A resin shaft inside a sealed SF6 tank turns the switch's blades. This part links it through the tank wall to the drive.

Distances run outward from the resin shaft's end face.
- The resin shaft is 36 mm across and is cast round the part.
- Two O-rings, 20 × 3 mm, seal at 23 and 33 mm.
- A 6004 bearing (bore 20) sits from 41 to 53 mm between two shaft circlips. It fixes the shaft lengthwise; a bush 0.3 mm behind the resin shaft's far shoulder keeps the resin from sliding off this part.
- The drive hub, bore 20 mm, starts at 60 mm. Another spindle fills its bore from 78 mm.
- A 5 mm cross pin holds the hub at 68 mm, turned 66.65° anticlockwise from the resin shaft's cranks, seen from outside.
- It swings 49° each way. The spring drive gives up to 40 N m. A full hand puts 100 N m on the drive's input shaft; if the contacts stick in closing, the spring adds to that, which gives (100 + 20) × 1.37 = 164 N m here in mid-swing, and more to either side. Contacts stuck closed hold the shaft only once it has turned back 10°, and give (100 − 17 for the spring) × 1.8 = 150 N m. Both are to be tested.
- The seals are never replaced.
- 600 a year.

The seals must last as long as the tank, so their track comes first. It is 20 mm across and ground, in 17-4PH, a stainless steel with no plating to wear off under the O-rings.

The part is turned from bar. Beyond the seal track come the bearing's seat, 12 mm wide between two circlip grooves, and a journal of 19.95 mm that slides into the hub. It ends 1 mm short of the other spindle.

The part goes in from inside the tank, so its cross hole and circlip grooves pass through both O-rings. Sharp edges can cut the rings, so the hole's are rounded 0.5 mm. The grooves need theirs to hold the circlips, so a sleeve of 0.1 mm film covers them while the part goes in, and is then drawn off outwards.

A milled square, 14 mm across flats and 35 mm long, carries the torque into the resin without relying on adhesion. Its diagonal is 19.8 mm, about the most that the 20 mm shaft allows, and 8 mm of resin remains outside its corners. It is also the weakest section: the spring gives 40,000 / (0.208 × 14³) = 70 MPa.

A hand on stuck contacts sets the steel: 164 N m gives 287 MPa, and annealed 304 yields at about 120 in shear. The square would twist, and the drive's position flag could then show open while the blades are closed. The bar is therefore 17-4PH, bought aged to H1025, which yields at about 580 MPa in shear.

The cross pin bears about 200 N m, and a full hand can exceed that. Contacts that stick in closing can hold the shaft until 10° before its end, and there give (100 + 17) × 1.8 = 211 N m. The handle's designer is asked for a slip at no more than 90 N m, which leaves (90 + 17) × 1.8 = 193 N m here (338 MPa).

The cross hole is drilled at its angle to the square. Once cast in, it sets the blades against the drive.

The part in build123d (millimetres):

```python
"""Switch spindle, in 17-4PH H1025. Its square is cast into the switch shaft. Origin: at the square's shoulder; z runs outward, and the switch shaft's cranks point along +x, square to a flat."""

from math import atan2, cos, degrees, radians, sin
from build123d import *

def polar(centre, radius, angle):
    return (centre[0] + radius * cos(radians(angle)), centre[1] + radius * sin(radians(angle)))


def heading(a, b):
    return degrees(atan2(b[1] - a[1], b[0] - a[0]))


def both(half, middle=0):
    return (middle - half, middle + half)


ZERO = (0, 0)
RUN = 0.05
MAIN = (-161, 1376)
DISCONNECTOR, EARTHING = (-210, 1050), (-210, 897)
SHAFT_D = 20
CROSS_PIN = 5
JOURNAL = SHAFT_D - RUN
SEAL_Y = 252
BEARING_YS = (257, 269)
SHAFT_GROOVE = (19, 1.3)
SHAFT_GROOVE_YS = [(BEARING_YS[0] - SHAFT_GROOVE[1], BEARING_YS[0]), (BEARING_YS[1], BEARING_YS[1] + SHAFT_GROOVE[1])]
SWITCH = (DISCONNECTOR[0], (DISCONNECTOR[1] + EARTHING[1]) / 2)
GENEVA_Y = 232
GENEVA_PIN_Y = 242
HINGE = (MAIN[0], 860)
SPINDLE_SQUARE = (14, 35)
SWITCH_SHAFT_YS, SWITCH_ARM_ANGLE = (310, 735.7), heading(SWITCH, HINGE)


def drill(spots, d, plane=Plane.XY, span=(-1500, 1500)):
    with BuildSketch(plane.offset(span[0])) as holes:
        with Locations(*spots):
            Circle(d / 2)
    extrude(holes.sketch, span[1] - span[0], mode=Mode.SUBTRACT)


def boss(spots, d, span, plane=Plane.XY):
    with BuildSketch(plane.offset(span[0])) as rounds:
        with Locations(*spots):
            Circle(d / 2)
    extrude(rounds.sketch, span[1] - span[0])


def block(xs, ys, zs, mode=Mode.ADD):
    with Locations((sum(xs) / 2, sum(ys) / 2, sum(zs) / 2)):
        Box(*(abs(b - a) for a, b in (xs, ys, zs)), mode=mode)


def cross_hole(z, angle, d=CROSS_PIN, reach=30):
    drill([ZERO], d, Plane(origin=(0, 0, z), z_dir=(*polar(ZERO, 1, angle), 0)), both(reach))


def turn(*profile, mode=Mode.ADD):
    """A closed (radius, z) profile, revolved about z; a third number rounds that corner."""
    with BuildSketch(Plane.XZ) as section:
        Polygon(*[p[:2] for p in profile], align=None)
        for r, z, radius in [p for p in profile if len(p) == 3]:
            fillet(section.vertices().sort_by_distance((r, z, 0))[0], radius)
    revolve(section.sketch, Axis.Z, mode=mode)


def stepped(*steps, start=0, lead=0.5):
    """A shaft along z from (diameter, z where it ends) steps, with a lead-in at both ends."""
    profile, z = [], start
    for d, end in steps:
        profile += [(d / 2, z), (d / 2, end)]
        z = end
    first, last = profile[0][0], profile[-1][0]
    turn((0, start), (first - lead, start), (first, start + lead), *profile[1:-1], (last, z - lead), (last - lead, z), (0, z))


def through_seal(origin_y):
    """The steps of a shaft from its seal land out through its bearing, which sits between two circlips."""
    steps = [step for near, far in SHAFT_GROOVE_YS[::-1] for step in ((SHAFT_D, origin_y - far), (SHAFT_GROOVE[0], origin_y - near))]
    return [*steps, (SHAFT_D, origin_y - SEAL_Y)]


y, (square, depth) = SWITCH_SHAFT_YS[0], SPINDLE_SQUARE
with BuildPart() as part:
    stepped(*through_seal(y), (JOURNAL, y - GENEVA_Y - 1), lead=1.5)
    boss([ZERO], SHAFT_D, (0, 2))
    block(both(square / 2), both(square / 2), (-depth, 0))
    cross_hole(y - GENEVA_PIN_Y, -SWITCH_ARM_ANGLE)
    fillet(part.edges().filter_by(GeomType.BSPLINE), 0.5)  # the hole's mouths, which pass through the O-rings

result = part.part
```
